- Carries the four-screw lift of an automated vehicle, which is built on the bench and bolted in whole.
- Datum: centre of the floor's milled seat; x to the rear.
- Screw bearings 52 x 20.6 mm at (±106.07, ±106.07); each sends up to 7.6 kN down and 2.3 kN up.
- Drive gear axis at (-206.07, -106.07); the 42 mm washer under the gear reaches down to 19 mm above the seat. From this axis, the motor bracket has M8 threads at (±24, ±65) and takes 6 mm dowels at (0, ±65). Gears mesh at 100 and 150 mm centres.
- Central gear hub with a 92 mm spigot; a camera looks down through it.
- Guide columns with 40 mm spigots at (±110, ±200).
- Four screws at 45° hold each of these: bearing caps M5 on a 66 mm circle, hub M5 on 110 mm, columns M6 on 64 mm.
- Also mounted: gear guard on M5 posts at (±147, ±152), limit switch bracket on M5 at (140, ±12), inertial sensor on M4 at (-130, ±20).
- Floor: M10 threads at (±135, ±42) and (±73, ±258); 8 mm dowels at (73, ±236), 10 mm proud; a 46 mm hole under each lift screw, whose end reaches 5.6 mm below the seat.
- Room: ribs at y ±288, x -263 and +248. Drive motors fill x ±40 beyond y ±115, from 9 mm above the seat, and move 14 mm up and down.
- 200 a year.

Gear centres decide how this is made. Every bearing, spigot and column seat is bored in one set-up on a milled 6061 plate, so the distances come from the machine and not from assembly.

The plate is 25 mm thick. A 52 mm bearing seat 20.6 mm deep leaves a 4.4 mm ledge, and the floor lies directly beneath it, so the downward load passes straight through. Upward pull goes to caps, whose M5 threads surround each seat.

Two cuts 104 mm wide, starting at y ±108, let the drive motors swing with 12 mm on each side. An arm reaches out under the drive gear and takes its motor bracket on screws from below and two dowels.

One floor dowel enters a round hole and the other a 12 mm slot along their line, so their pitch need not be exact. Both mouths are chamfered 1 mm, because the lift is lowered on blind.

CAD program (CadQuery, mm):

```python
"""Lift base. z = 0 is its top face, 25 mm above the floor's seat."""

import math
import cadquery as cq

MOTOR_BAY_W = 104
MOTOR_BAY_Y = 108
MODULE = 2.5
LIFT_TEETH = 40
SUN_TEETH = 80
JACK_R = MODULE * (LIFT_TEETH + SUN_TEETH) / 2
JACK_XY = JACK_R / math.sqrt(2)
JACKS = [(a * JACK_XY, b * JACK_XY) for a, b in ((-1, -1), (1, -1), (1, 1), (-1, 1))]
LIFT_MOTOR = (JACKS[0][0] - MODULE * LIFT_TEETH, JACKS[0][1])
BASE_T = 25
FOOT_D = 52
FOOT_W = 20.6
CAP_CIRCLE = 66
WASHER_D = 42
HUB_FOOT = 92
SUN_CIRCLE = 110
GUARD_POSTS = [(a * 147, b * 152) for a in (-1, 1) for b in (-1, 1)]
GUIDES = [(a * 110, b * 200) for a, b in ((-1, -1), (1, -1), (1, 1), (-1, 1))]
COLUMN_PILOT = 40
COLUMN_CIRCLE = 64
ANGLE_W = 76
BRIDGE_IN = 56
BRIDGE_OUT = 74
BASE_L, BASE_W, BASE_LUG_X, BASE_LUG_Y = 312, 482, 94, 270
INNER_BOLTS, OUTER_BOLTS = ([(a * x, b * y) for a in (-1, 1) for b in (-1, 1)] for x, y in ((135, 42), (73, 258)))  # reached through holes in the lift's platform, and beside it
BASE_BOLTS = INNER_BOLTS + OUTER_BOLTS
BASE_DOWELS, DOWEL_FIT, DOWEL_SLOT, DOWEL_DEEP = [(73, -236), (73, 236)], 8.03, 12, 13  # the first finds a hole in the base, the second a slot
LIMIT_X = 118
GYRO, GYRO_PITCH = (-130, 0), 40
CLEAR = {3: 3.4, 4: 4.5, 5: 5.5, 6: 6.6, 8: 9, 10: 11, 12: 13.5}
TIGHT = 0.02  # a dowel's hole is reamed so much under size
SIDES = (-1, 1)


def polar(d, angles, centre=(0, 0)):
    return [(centre[0] + d / 2 * math.cos(math.radians(a)), centre[1] + d / 2 * math.sin(math.radians(a))) for a in angles]


def spaced(d, count, start=0, centre=(0, 0)):
    return polar(d, [start + k * 360 / count for k in range(count)], centre)


def grid(across, along, centre=(0, 0)):
    return [(centre[0] + a * across / 2, centre[1] + b * along / 2) for a in (-1, 1) for b in (-1, 1)]


def about(centres, points):
    return [(x + u, y + v) for x, y in centres for u, v in points]


CAP_SCREWS = spaced(CAP_CIRCLE, 4, 45)
COLUMN_SCREWS = spaced(COLUMN_CIRCLE, 4, 45)
SUN_SCREWS = spaced(SUN_CIRCLE, 4, 45)
BRIDGE_LEG = (BRIDGE_IN + BRIDGE_OUT) / 2
BRIDGE_SCREWS, BRIDGE_DOWELS = grid(48, 2 * BRIDGE_LEG), [(0, s * BRIDGE_LEG) for s in SIDES]
LIMIT_SCREWS = [(LIMIT_X + 22, s * 12) for s in SIDES]
GYRO_SCREWS = [(GYRO[0], s * GYRO_PITCH / 2) for s in SIDES]

outline = (
    cq.Sketch()
    .rect(BASE_L, BASE_W)
    .rect(2 * BASE_LUG_X, 2 * BASE_LUG_Y)
    .push([LIFT_MOTOR])
    .rect(ANGLE_W, 2 * BRIDGE_OUT + 8)
    .reset()
    .push([(LIFT_MOTOR[0] + 50, LIFT_MOTOR[1])])
    .rect(100, 2 * BRIDGE_OUT + 8)
    .reset()
    .push([(0, s * (MOTOR_BAY_Y + 100)) for s in SIDES])
    .rect(MOTOR_BAY_W, 200, mode="s")
    .reset()
    .clean()
)

base = (
    cq.Workplane("XY")
    .placeSketch(outline)
    .extrude(-BASE_T)
    .edges("|Z")
    .fillet(10)
    .pushPoints(JACKS)
    .cboreHole(FOOT_D - 7, FOOT_D, FOOT_W)
)
for d, points in (
    (HUB_FOOT, [(0, 0)]),
    (WASHER_D + 4, [LIFT_MOTOR]),
    (COLUMN_PILOT, GUIDES),
    (CLEAR[10], BASE_BOLTS),
    (CLEAR[8], about([LIFT_MOTOR], BRIDGE_SCREWS)),
    (6 - TIGHT, about([LIFT_MOTOR], BRIDGE_DOWELS)),
    (6, about(GUIDES, COLUMN_SCREWS)),
    (5, about(JACKS, CAP_SCREWS) + LIMIT_SCREWS + SUN_SCREWS + GUARD_POSTS),
    (4, GYRO_SCREWS),
):
    base = base.pushPoints(points).hole(d)

base = base.faces(">Z").edges("%CIRCLE").filter(lambda e: e.radius() > 15).chamfer(0.5)

underside = cq.Workplane("XY", origin=(0, 0, -BASE_T))
base = (
    base.cut(underside.pushPoints(about([LIFT_MOTOR], BRIDGE_SCREWS)).circle(14 / 2).extrude(9))
    .cut(underside.pushPoints(BASE_DOWELS[:1]).circle(DOWEL_FIT / 2).extrude(DOWEL_DEEP))
    .cut(underside.pushPoints(BASE_DOWELS[1:]).slot2D(DOWEL_SLOT, DOWEL_FIT, 90).extrude(DOWEL_DEEP))
)

dowel_mouths = [
    cq.selectors.BoxSelector(
        (x - DOWEL_SLOT, y - DOWEL_SLOT, -BASE_T - 1),
        (x + DOWEL_SLOT, y + DOWEL_SLOT, -BASE_T + 1),
    )
    for x, y in BASE_DOWELS
]
base = base.edges(dowel_mouths[0] + dowel_mouths[1]).chamfer(1)

result = base
```
